Design the base of a driverless carrier's chassis. Datum: its centre, x along travel.

- Below: two caster bridges, 110 x 464 mm, centred at x = ±255. Four vertical guide rods with 18 mm spigots at (±115, ±200); each may see 207 N of braking, 175 mm below the plate.
- Above: posts carry about 1,500 N, at x = ±202 on the -y side and ±130 on the other, their backs at y = ±245.
- M5 fixings above: drawer brackets at x = ±65.7, y = -214, -44 and 126; panel pillars at x = ±96 and ±166, y = 0 and ±150; junction boxes at x = ±260, y = -18 and 218.
- Motor cables need 26 mm grommets at (131, 72) and (-131, -72).

The shell leaves 496 mm across, narrowing beyond x = ±311, and 696 along the middle. The carrier is narrow and tips easily, so weight down here is welcome. Indoor use; 100 a year.

One flat plate can join everything listed, so I laser-cut it from 15 mm S235 and weld the bridges and posts to it. It is powder-coated after welding.

Bending doesn't set the thickness. If all 1,500 N came down at x = ±130, each end would give 750 N x 125 mm = 94 N m. Across the section through the rod holes that is under 6 MPa. The rods set it: 15 mm gives their spigots a deep seat against the braking force. It also puts about 35 kg low down, where it helps against tipping.

The outline is 620 x 490 mm, with 20 mm corners. That covers both bridges, but for 1.3 mm where the rounding cuts past their outer corners, and leaves 3 mm a side inside the shell for welding error.

The four rod holes are reamed to 18 mm. The 22 fixing points are M5 threads straight into the plate, so nothing needs a nut underneath. Two plain 26 mm holes take the grommets.

The model, in build123d:

```python
"""Chassis plate."""

from build123d import *

BOX_X = 260
BOX_Y = 100
BOX_PITCH = 236
BUSH_HOLE = 26
PLATE_L = 620
PLATE_W = 490
PLATE_T = 15
MOTOR_BUSHES = [(131, 72), (-131, -72)]
WHEEL_Y = 200
ROD_X = 115
ROD_SPIGOT = 18
TRAY_W = 144
SLIDE_T = 12.7
SLIDE_Y = -44
SLIDE_PITCH = 170
ANGLE_T = 3
ANGLE_SCREW = 22
ANGLE_X = TRAY_W / 2 + SLIDE_T + ANGLE_T
PANEL_X = 131
PANEL_SCREWS = [(x, y) for x in (-35, 35) for y in (-150, 0, 150)]
CUT = Mode.SUBTRACT
RODS = [(s * x, s * WHEEL_Y) for s in (1, -1) for x in (-ROD_X, ROD_X)]
ANGLE_FEET = [(s * (ANGLE_X - ANGLE_SCREW), SLIDE_Y + k * SLIDE_PITCH) for s in (1, -1) for k in (-1, 0, 1)]
PANEL_FEET = [(s * PANEL_X + x, y) for s in (-1, 1) for x, y in PANEL_SCREWS]
BOX_FEET = [(x, BOX_Y + s * BOX_PITCH / 2) for x in (BOX_X, -BOX_X) for s in (-1, 1)]

with BuildPart() as part:
    with BuildSketch():
        RectangleRounded(PLATE_L, PLATE_W, 20)
        with Locations(*MOTOR_BUSHES):
            Circle(BUSH_HOLE / 2, mode=CUT)
    extrude(amount=PLATE_T)
    with Locations(*RODS):
        Hole(ROD_SPIGOT / 2)
    with Locations(*ANGLE_FEET, *PANEL_FEET, *BOX_FEET):
        Hole(5 / 2)

result = part.part
```
